A toy delivery robot feels its parcel through two tines. Design the tine; 40,000 a year.

Measure forward from the line of its two holding screws:
- The screws stand 5 mm either side of the tine's centre line. Each has a shoulder 4 mm in diameter and 2 mm high under a 6.3 mm head, and stands on a hexagon post 5 mm across flats.
- A switch button, 3.5 mm in diameter, stands 54 mm ahead under one tine and 46 mm under the other. Its top is 0.1 mm below the posts' tops. It closes at 0.5 N after 0.25 mm.
- Half a parcel, up to 1.7 N, rests with its centre 40 to 65 mm ahead. At 40 mm, 1.2 N must close the switch.
- The tine reaches at least 70 mm ahead.
- No gap may need setting.
- Pupils bolt other kit parts to it with M3 screws, at 10 mm pitch along and 5 mm across.

A tine that had to flex would waste force on its own stiffness, so this one stays rigid and rocks. It is 1.6 mm glass-epoxy laminate, drilled and routed in panels. Under the 2 mm shoulders it keeps 0.4 mm of play, and its weight lays it on the button.

The two pivot holes are 4.3 mm for the 4 mm shoulders. The strip tips about the posts' front edges, 2.5 mm ahead of the screws. The farther button touches 53 mm from there, so 0.5 × 53/37.5 = 0.71 N closes it, against the 1.2 N allowed.

Three columns of 3.2 mm holes at 5 mm set the width of 17 mm, with 1.9 mm left at the edges. The length of 77 mm reaches 73.5 mm ahead.

The grid leaves out one hole, the middle one 50 mm ahead. It would be 4 mm from the centre of either button, and an M3 nut under it needs 2.75 + 1.75 = 4.5 mm. The nut would land on the button and prop the tine up by its own 2.4 mm. The outer two in its row clear the button and keep the 10 mm pitch along; pupils lose the 5 mm step across in this row.

The worst bending is over the nearer button: 1.7 × 19 = 32 N mm. Across three holes 7.4 mm of width remains, which gives about 10 MPa.

The part in FreeCAD (millimetres):

```python
"""Fork strip, the tine. The origin is the middle of its underside, y runs forward, and the holding screws stand at y = -35.

STRIP_Y and STRIP_ROOT count from a datum on the robot; only their difference matters here.
"""

import FreeCAD as App
import Part
from FreeCAD import Vector

GRID, FINE = 10, 5  # hole pitch along the strip, and across it
HOLE = 3.2  # clearance for M3
LAMINATE = 1.6
STEP_HOLE = 4.3
STRIP_W = 17
STRIP_L = 77
STRIP_R = 0.8
STRIP_Y = 115
STRIP_COLUMNS, STRIP_ROWS = 3, 8
STRIP_ROOT = STRIP_Y - (STRIP_ROWS - 1) * GRID / 2


def row(count, pitch):
    return [(k - (count - 1) / 2) * pitch for k in range(count)]


STRIP_PIVOTS = [(x, STRIP_ROOT - STRIP_Y) for x in (FINE, -FINE)]
STRIP_BARE = (0, STRIP_ROOT - STRIP_Y + 5 * GRID)  # no hole here, as a nut under it would land on the switch button
STRIP_HOLES = [(x, y) for y in (*row(STRIP_ROWS, GRID), 0) for x in row(STRIP_COLUMNS, FINE) if (x, y) not in (*STRIP_PIVOTS, STRIP_BARE)]


width = STRIP_W
length = STRIP_L
corner = STRIP_R
holes = STRIP_HOLES
pivots = STRIP_PIVOTS

plate = Part.makeBox(width, length, LAMINATE, Vector(-width / 2, -length / 2, 0))
plate = plate.makeFillet(corner, [e for e in plate.Edges if abs(e.CenterOfMass.z - LAMINATE / 2) < 1e-6])

drills = []
for places, size in ((holes, HOLE), (pivots, STEP_HOLE)):
    for x, y in places:
        drills.append(Part.makeCylinder(size / 2, LAMINATE + 2, Vector(x, y, -1)))

result = plate.cut(drills)
Part.show(result)
```
